- Roll-control flap at the rear edge of a small model aircraft's left wing.
- Datum: inner end of the hinge line, on the wing's underside; x outward along the hinge, y aft, z up; mm.
- The wing's notch runs from x −0.8 to 100.8. Its front face leans forward 10° from y −0.4.
- The wing's section continues across the flap: 4.6 high at the hinge inboard and 4.4 outboard, falling to a 3 mm edge at y 12.6.
- Swing: 24° up, 17° down, about the datum line.
- Hinged on two soft tapes, 0.05 thick and as long as the flap: one on the underside, to y 5, and one in the groove, to 3 up the front face.
- A control horn stands at x 5.5, y 5.5, its blade turned 33° outward. Blade 1.2 x 4.8 at the root; foot 6 x 8 x 0.8, flush below.
- Air load under 5 mN m; a jammed linkage can pull 12 N, 12 above the underside.
- 5,000 a year; flown outdoors.

The flap has to match the wing's surface and add little weight behind the hinge, so it is steam-moulded in foam to the same section. It is 100 mm long, which leaves 0.8 mm free at each end.

Its front face starts 0.4 mm behind the hinge line and leans back 10°. With the wing's face that makes a V-groove, open at the top and 0.8 mm wide at the foot. At 24° up, the flap's upper corner still clears the wing by about 0.5 mm. An upright face would strike it.

The horn goes in from below. A through slit of 1.2 x 4.8 mm takes its blade, and a 0.8 mm recess takes its foot, so the underside stays smooth. The foot spreads a pull on the horn over the foam. That is enough for the air load, which takes 0.5 N at the rod and puts 0.1 MPa on the foam. It does not hold a jammed linkage: 12 N at 12 mm is 144 N mm, which makes 2.2 MPa under a foot of 6 x 8 mm, and light moulded foam yields at 0.2 to 0.3 MPa. The horn would tear out. A larger foot would not save the flap, for the pull also twists it: 12 N at 12 mm, 33° off square, is 120 N mm about the hinge, which makes over 2 MPa in a section of about 12 x 4 mm. So the linkage's designer is asked for an overload spring in this flap's rod. It is to hold up to 0.6 N both ways and let no more than 0.8 N through over 9 mm of give, for the rod moves about 8 mm from one end of the swing to the other. That is 10 N mm at the foot and 8 N mm of twist, which keeps the foam under 0.2 MPa. Without the spring a jam still tears the horn out. Slit and recess are turned 33° with the blade, and the recess still fits between the bevel and the trailing edge. But it leaves a lip of only 0.7 mm at the bevel, and the beads fill no wall under 3 mm. So the flap is moulded without slit and recess, and both are cut afterwards with a heated die, while a nest backs the bevel so that the lip keeps its shape. The model below is the flap after this cut.

The part in build123d (millimetres):

```python
"""Left aileron."""

import functools
import math
from build123d import *

LEFT, RIGHT = 1, -1
DATUM = 27  # height of the hinge line in the aircraft's coordinates, in which the wing is drawn
ON_FLOOR = (Align.CENTER, Align.CENTER, Align.MIN)
SPAN = 440
WING = [(0, 135, 216, 8, 0, 0), (20, 135.3, 215.9, 8, 0, 0), (40, 135.6, 215.7, 7.9, 0, 3.6), (60, 136, 215.5, 7.8, 0, 3.6), (120, 138, 214, 7.2, 0, 3.1),
        (147, 140, 213, 6.8, 0, 2.8), (162, 142, 212, 6.4, 0.8, 2.4), (175, 146, 212, 6, 2.5, 2), (186, 150, 213, 5.6, 5, 1.6), (195, 155, 215, 5.2, 7.8, 1.2),
        (204, 162, 216.5, 4.8, 11, 0.8), (210, 169, 217.5, 4.5, 13.5, 0.5), (215, 178, 218, 4.2, 15.8, 0.2), (218, 187, 218, 4, 17.2, 0),
        (SPAN / 2, 203, 217.5, 3.6, 18.2, 0)]
AEROFOIL = [(-0.3, 0), (-0.15, 0.12), (0, 0.35), (0.15, 0.6), (0.3, 0.82), (0.45, 0.97), (0.6, 1), (0.75, 0.85), (0.9, 0.5), (1, 0.2)]
ARCH = [(0.09, 0), (0.2, 0.6), (0.38, 1), (0.58, 0.6), (0.76, 0)]  # share of the chord, share of the arch
TRAILING_EDGE = 3  # the thinnest wall that the beads fill
AILERON_X, AILERON_Y, AILERON_L, AILERON_SWEEP = 45.5, 203, 100, 1.5
HINGE_GAP = 0.8
HINGE_BEVEL = 10
HORN_H = 12
HORN_T = 1.2
HORN_ROOT = 4.8
FOOT_L, FOOT_W, FOOT_T, FOOT_CORNER = 8, 6, 0.8, 2
HORN_AFT, AILERON_HORN_X, HORN_SKEW = 5.5, 5.5, 33
AILERON_HINGE = {side: Pos(side * AILERON_X, AILERON_Y, DATUM) * Rot(0, 0, -side * AILERON_SWEEP) for side in (LEFT, RIGHT)}
AILERON_HORN = {side: Pos(side * AILERON_HORN_X, HORN_AFT) * Rot(0, 0, -side * HORN_SKEW) for side in (LEFT, RIGHT)}


def eased(rows, count):
    """Rows at even steps, on curves that pass through the given ones and never overshoot them."""
    steps = [math.dist(a[:4], b[:4]) for a, b in zip(rows, rows[1:])]
    rates = [[(v - u) / h for u, v in zip(a, b)] for a, b, h in zip(rows, rows[1:], steps)]
    slopes = [rates[0], *([2 * p * q / (p + q) if p * q > 0 else 0 for p, q in zip(a, b)] for a, b in zip(rates, rates[1:])), rates[-1]]
    out = []
    for i in range(count):
        s, k = i * sum(steps) / (count - 1), 0
        while k < len(steps) - 1 and s > steps[k]:
            s, k = s - steps[k], k + 1
        t, h = s / steps[k], steps[k]
        out.append([(1 + 2 * t) * (1 - t) ** 2 * a + t * (1 - t) ** 2 * h * p + t * t * (3 - 2 * t) * b + t * t * (t - 1) * h * q
                    for a, b, p, q in zip(rows[k], rows[k + 1], slopes[k], slopes[k + 1])])
    return out


def aerofoil(x, lead, trail, thick, rise, arch, grown=0):
    lead, chord, thick, base = lead - grown, trail - lead + 2 * grown, thick + 2 * grown, DATUM + rise - grown
    blunt = TRAILING_EDGE + 2 * grown - AEROFOIL[-1][1] * thick
    points = [(x, lead + chord * s * s, base + thick * h + blunt * max(s - 0.5, 0) ** 2 * 4) for s, h in AEROFOIL]
    ends = [(0, 2 * AEROFOIL[0][0] * chord, 0), (0, 2 * chord, 4 * blunt - 3.2 * thick)]
    heel = (x, lead + chord, base)
    skin = Edge.make_spline(points, ends, parameters=[s for s, _ in AEROFOIL], scale=False)
    below = [(x, lead + chord * share, base + arch * h) for share, h in ARCH]
    underside = Edge.make_spline(below, [(0, chord, 0)] * 2, parameters=[share for share, _ in ARCH], scale=False)
    return Wire([skin, Edge.make_line(points[-1], heel), Edge.make_line(heel, below[-1]), underside.reversed()])


def both_sides(rows, count):
    half = eased(rows, count)
    return [(-r[0], *r[1:]) for r in half[:0:-1]] + half


WING_ROWS = both_sides(WING, 30)


@functools.cache
def wing_skin():
    return Solid.make_loft([aerofoil(*row) for row in WING_ROWS])


def flap_room(x0, x1, way, high=12, long=25):
    """All behind a hinge's bevel: way = 1 is the flap's, -1 the fixed surface's."""
    slope = way * math.tan(math.radians(HINGE_BEVEL))
    with BuildPart(mode=Mode.PRIVATE) as room:
        with BuildSketch(Plane.YZ.offset(x0)):
            Polygon((way * HINGE_GAP / 2 - slope, -1), (long, -1), (long, high), (way * HINGE_GAP / 2 + slope * high, high), align=None)
        extrude(amount=x1 - x0)
    return room.part


def horn_room():
    """The slit for a horn's blade and the recess for its foot, both cut with a heated die after moulding."""
    with BuildPart(mode=Mode.PRIVATE) as room:
        with BuildSketch(Plane.XY.offset(FOOT_T)):
            RectangleRounded(FOOT_W, FOOT_L, FOOT_CORNER)
        extrude(amount=-2 * FOOT_T)
        Box(HORN_T, HORN_ROOT, HORN_H / 2, align=ON_FLOOR)
    return room.part


@functools.cache
def make_left_aileron():
    with BuildPart() as aileron:
        with Locations(AILERON_HINGE[LEFT].inverse()):
            add(wing_skin())
        add(flap_room(0, AILERON_L, 1), mode=Mode.INTERSECT)
        with Locations(AILERON_HORN[LEFT]):
            add(horn_room(), mode=Mode.SUBTRACT)
    return aileron.part


result = make_left_aileron()
```
